Fitters set a relief valve on an air cylinder by turning this screw, which compresses the valve's spring. We need 1,200 a year.

Datum: the cover's top face.
- A collar has an M10 x 1 thread from the datum down to 4.5 mm, then a room 12 mm across down to 11 mm, where a fixed guide begins. The screw goes in from below and must not come out at the top.
- At the middle setting it needs 2.25 turns left inward and 3.25 outward, then a firm stop.
- Spring: 6 mm across, 16 N/mm, standing 19.1 mm below the datum. At the middle setting it must be 23 mm long. Its greatest force is 123 N.
- A lock nut 4 mm thick sits on the datum and needs full thread at every setting.

Setting is by standard hex key from above. Air that leaks into the spring's room must escape. Expect dust and damp. Above the cover there are 20 mm of room.

The spring is longer than the space under the cover, so it has to run up inside the screw. A pocket 6.3 mm across and 12.65 mm deep puts its upper end 3.9 mm above the cover and gives the 23 mm length.

A flange at the foot, 11.5 mm across and 1 mm thick, makes both stops. At the middle setting it stands 2.25 mm above the guide and 3.25 mm below the collar's thread. One turn is 1 mm, so these are the turns asked for. A relief above the flange lets the thread run out.

The screw stands 11 mm proud at the middle setting and 8.75 mm when fully in. Of these, 5.75 mm lie below the slot in its top, still enough for the 4 mm nut.

The top has a slot right across it, 4.7 mm wide and 3 mm deep. A standard 4 mm hex key is laid into it from above with both arms level, and turns the screw as a lever, half a turn at a time. Some keys are bent with their flats upright and some with their corners to the sides, where they are 4.6 mm wide; the slot takes both. That leaves a web of 4.1 mm over the spring, which 123 N stress only lightly. A 1.5 mm hole through it vents the spring's room.

A hex socket would spare 3 mm of length, but its key would not keep within the 20 mm above the cover. The short arm of a standard 4 mm key is 25 mm or more and has to pass over the screw's top, 11.25 mm proud when fully out, which takes at least 36 mm. With the slot the screw stands 14.25 mm proud when fully out. The level key lies 3 mm down in it and is at most 4.6 mm high, so it reaches at most 15.9 mm above the cover and leaves 4.1 mm free.

Free-cutting steel suits the fine thread and the milled slot. Nickel keeps off rust.

The model, in OpenSCAD:

```openscad
// Adjusting screw. z runs up from its foot, which lies 8.75 mm below the cover's top face at the middle setting.

$fn = 96;
eps = 0.01;

RUN = 0.05;
COLLAR_NUT_L = 4.5;
GUIDE_L = 9;
GUIDE_BORE = 8;
SEAT_RIM_D = 8.3;
SEAT_ANGLE = 60;
POPPET_FLOOR = 1;
SPRING_FITTED = 23;
ADJUSTER_THREAD = 10;  // M10 x 1
ADJUSTER_PITCH = 1;
ADJUSTER_PROUD = 11;
ADJUSTER_LEAD = 0.7;
FLANGE_D = 11.5;  // stops the adjuster on the guide and under the collar
FLANGE_L = 1;
ADJUSTER_RELIEF_D = 8.6;
ADJUSTER_RELIEF_L = 1.5;
SLOT_W = 4.7;  // a 4 mm ISO 2936 key lies level in it, even with its corners to the sides, as there is no room to stand it up
SLOT_DEPTH = 3;
SPRING_POCKET_D = 6.3;
VENT_D = 1.5;
TURNS_IN = 2.25;  // from stop to stop the valve opens at 2.0 to 0.24 MPa
TURNS_OUT = 3.25;
POPPET_D = GUIDE_BORE - RUN;
POPPET_SINK = round((SEAT_RIM_D - POPPET_D) / 2 / tan(SEAT_ANGLE) * 100) / 100;
COLLAR_ROOM_L = FLANGE_L + (TURNS_IN + TURNS_OUT) * ADJUSTER_PITCH;
COLLAR_L = COLLAR_NUT_L + COLLAR_ROOM_L;
SEAT_DEPTH = COLLAR_L + GUIDE_L;
POPPET_DEPTH = SEAT_DEPTH + POPPET_SINK;
SPRING_DEPTH = POPPET_DEPTH - POPPET_FLOOR;
ADJUSTER_DEPTH = COLLAR_L - TURNS_IN * ADJUSTER_PITCH;
ADJUSTER_L = ADJUSTER_DEPTH + ADJUSTER_PROUD;
SPRING_POCKET_L = SPRING_FITTED - (SPRING_DEPTH - ADJUSTER_DEPTH);

// The half section of a body of revolution about z, from its corners as [diameter, z].
module half_section(corners) {
    polygon([for (c = corners) [c[0] / 2, c[1]]]);
}

module screw() {
    difference() {
        rotate_extrude()
            half_section([
                [0, 0],
                [FLANGE_D, 0],
                [FLANGE_D, FLANGE_L],
                [ADJUSTER_RELIEF_D, FLANGE_L],
                [ADJUSTER_RELIEF_D, FLANGE_L + ADJUSTER_RELIEF_L],
                [ADJUSTER_THREAD, FLANGE_L + ADJUSTER_RELIEF_L],
                [ADJUSTER_THREAD, ADJUSTER_L - ADJUSTER_LEAD],
                [ADJUSTER_THREAD - 2 * ADJUSTER_LEAD, ADJUSTER_L],
                [0, ADJUSTER_L]
            ]);

        // spring pocket
        translate([0, 0, -eps])
            cylinder(d = SPRING_POCKET_D, h = SPRING_POCKET_L + eps);

        // key slot
        translate([-ADJUSTER_THREAD, -SLOT_W / 2, ADJUSTER_L - SLOT_DEPTH])
            cube([2 * ADJUSTER_THREAD, SLOT_W, SLOT_DEPTH + eps]);

        // vent
        translate([0, 0, -eps])
            cylinder(d = VENT_D, h = ADJUSTER_L + 2 * eps);
    }
}

screw();
```
